This ring turns inside a robot reducer's crossed roller bearing and carries the output gear. Take its underside as zero.

The rollers are Ø6 × 5.8, crossed, on Ø86 at height 6; the outer ring's lands are Ø86.6. A shaft seal for an Ø84 journal sits between heights 11.5 and 16.5. The gear rests on our top face at 17.5, centred by a spigot Ø66.99 × 2.5, with a 68 × 1 O-ring under it. Sixteen M4 bolts of class 12.9 on Ø77 clamp the host's flange and the gear to us, and four M3 screws between them reach 5 mm in.

A toothed rim, Ø63.3 outside, must pass up through our bore at assembly, and a fixed steel diaphragm lies 0.8 below us. Loads are 260 N m of tilt, 5.8 kN axial, 3.9 kN radial, and 278 N m of torque in the bolted joint. Yearly need: 12,000.

Bolts and raceway compete for the same metal here. The threads lie on Ø77 and the vee cuts in right to that circle, so they have to end above it. The M4 holes are drilled 7.5 deep for 6 of thread, which leaves 1.6 mm to the raceway. Sixteen bolts at 4.65 kN and a friction of 0.15 then grip 430 N m, against 278.

The ring is forged 100Cr6, turned and drilled. Raceway and seal track are induction hardened and ground, while the threads stay tough.

The bore is Ø65, which lets the Ø63.3 rim through with 0.8 mm a side. Above it an Ø67 seat, 5 deep, centres the gear's spigot with 0.01 of play. Outside, the body steps from the Ø85.4 land to the Ø84 journal, 6 high, and a 30° lead-in at the top opens the seal's lip as it is pressed down.

CAD program (FreeCAD, mm):

```python
"""Inner ring. Inner race; the circular spline and the host's flange are bolted to its top."""

import FreeCAD as App
import Part
from FreeCAD import Vector
from math import cos, radians, sin, sqrt, tan

OUTPUT_PCD = 77
OUTPUT_BOLTS = 16
BOLT_D = 4
BOLT_DRILL_DEPTH = 7.5          # ends clear of the raceway's hard skin
EDGE = 0.3                      # chamfer of outside edges
MOUTH = 0.2                     # chamfer of holes
SCREWS = 4
SCREW_D = 3
TAP_DRILL_DEPTH = 8
SPLINE_SCREW_ANGLE = 180 / OUTPUT_BOLTS
INNER_H = 17.5
INNER_LIFT = 2                  # over the outer ring's underside; leaves a running gap of 0.8 over the diaphragm
ROLLER_PCD = 86
ROLLER_D = 6
ROLLER_Z = 8                    # above the outer ring's underside
ROLLER_PLAY = 0.01              # taken up by the grade of roller chosen
VEE = (ROLLER_D + ROLLER_PLAY) / sqrt(2)        # from the pitch circle to the apex of each raceway
LAND_GAP = 0.6                  # between the rings
RELIEF_W, RELIEF_DEPTH = 1, 0.3                 # grinding relief and grease store at each apex
INNER_BORE = 65
PILOT_D, PILOT_DEPTH = 67, 5    # H6 seat of the circular spline's spigot
LEAD_IN = 0.5
SEAL_SHAFT = 84
JOURNAL_H = 6                                   # ground for the lip


def polar(r, angle):
    return r * cos(radians(angle)), r * sin(radians(angle))


def circle_of(pcd, count, start=0):
    """Hole centres, evenly spaced."""
    return [polar(pcd / 2, start + 360 * k / count) for k in range(count)]


def holes(z, points, d, depth):
    """Drills with a 90 degree countersink, going down from a top face."""
    down = Vector(0, 0, -1)
    tools = []
    for x, y in points:
        top = Vector(x, y, z)
        drill = Part.makeCylinder(d / 2, depth, top, down)
        sink = Part.makeCone(d / 2 + MOUTH, 0, d / 2 + MOUTH, top, down)
        tools.append(drill.fuse(sink))
    return tools


def vee(side, z):
    """A 90 degree raceway with its relief, bottom to top; side is 1 for the outer ring and -1 for the inner."""
    pitch, land, lip = ROLLER_PCD / 2, LAND_GAP / 2, RELIEF_W / 2
    half = [(land, VEE - land), (VEE - lip, lip), (VEE + RELIEF_DEPTH, lip)]
    return [(pitch + side * r, z - h) for r, h in half] + [(pitch + side * r, z + h) for r, h in reversed(half)]


OUTPUT_HOLES = circle_of(OUTPUT_PCD, OUTPUT_BOLTS)
SPLINE_SCREWS = circle_of(OUTPUT_PCD, SCREWS, SPLINE_SCREW_ANGLE)

bore, pilot, land, journal = INNER_BORE / 2, PILOT_D / 2, (ROLLER_PCD - LAND_GAP) / 2, SEAL_SHAFT / 2
step, floor = INNER_H - JOURNAL_H, INNER_H - PILOT_DEPTH
profile = [(land - EDGE, 0), (land, EDGE), *vee(-1, ROLLER_Z - INNER_LIFT), (land, step - land + journal), (journal, step),
           (journal, INNER_H - LEAD_IN), (journal - LEAD_IN * tan(radians(30)), INNER_H), (pilot + EDGE, INNER_H),
           (pilot, INNER_H - EDGE), (pilot, floor), (bore, floor - pilot + bore), (bore, EDGE), (bore + EDGE, 0)]
outline = Part.makePolygon([Vector(r, 0, z) for r, z in profile + profile[:1]])
ring = Part.Face(outline).revolve(Vector(0, 0, 0), Vector(0, 0, 1), 360)
ring = ring.cut(holes(INNER_H, OUTPUT_HOLES, BOLT_D, BOLT_DRILL_DEPTH))
ring = ring.cut(holes(INNER_H, SPLINE_SCREWS, SCREW_D, TAP_DRILL_DEPTH))

result = ring.removeSplitter()
Part.show(result)
```
